The rider of a small hoverbike needs somewhere to put his feet. The bar spans the two landing skids, which are parallel round tubes of 25 mm diameter with their axes 850 mm apart and 12.5 mm above the floor. Put its axis at the same height, square to them.

In flight, allow for half the rider's weight, 400 N, at mid-span. On the ground he may stand on it with his full 800 N. It must not carry the craft on the floor in place of the skids. The hall is dry and flat. Two a year, one per craft.

The bar has to be slimmer than the skids, or it would rest on the floor with them. A 22 mm tube on the same axis hangs 1.5 mm clear.

That small diameter calls for a thick wall, 3 mm in 6061-T6. Between the skids' faces the span is 825 mm. With the ends taken as free to turn, 400 N at the middle makes 82.5 N m; over 753 mm³ that is 110 MPa, less than half of the tube's yield stress away from the welds. When the rider stands on it on the ground, the bar bends 1.5 mm and the floor takes the rest.

It is sawn to 834 mm and notched at both ends to the skids' 12.5 mm radius. Each end stops 8 mm short of the skid's axis, which leaves the notch a blunt edge to weld. A 3 mm hole at mid-length vents the closed bore.

The part in CadQuery (millimetres):

```python
"""Foot bar. The origin is the middle of its axis, 12.5 above the floor; x runs along the bar, y up, and z along the skids to the tail."""

import cadquery as cq

BAR_WALL = 3  # foot bar and handlebars
GIRDER_Y = 425
SKID_D = 25
FOOT_BAR_D = 22
NOTCH_EAR = 5  # the bar ends twice this less 2, so 8, short of each skid's axis
VENT = 3  # lets the air out of welded hollows

FOOT_BAR_END = GIRDER_Y - 2 * NOTCH_EAR + 2
notches = [-GIRDER_Y, GIRDER_Y]

tube = (
    cq.Workplane("YZ", origin=(-FOOT_BAR_END, 0, 0))
    .circle(FOOT_BAR_D / 2)
    .circle(FOOT_BAR_D / 2 - BAR_WALL)
    .extrude(2 * FOOT_BAR_END)
)

skids = (
    cq.Workplane("XY")
    .pushPoints([(x, 0) for x in notches])
    .circle(SKID_D / 2)
    .extrude(FOOT_BAR_D, both=True)
)

vent = (
    cq.Workplane("XY", origin=(0, 0, -FOOT_BAR_D / 2))
    .circle(VENT / 2)
    .extrude(BAR_WALL + 1)
)

result = tube.cut(skids).cut(vent)
```
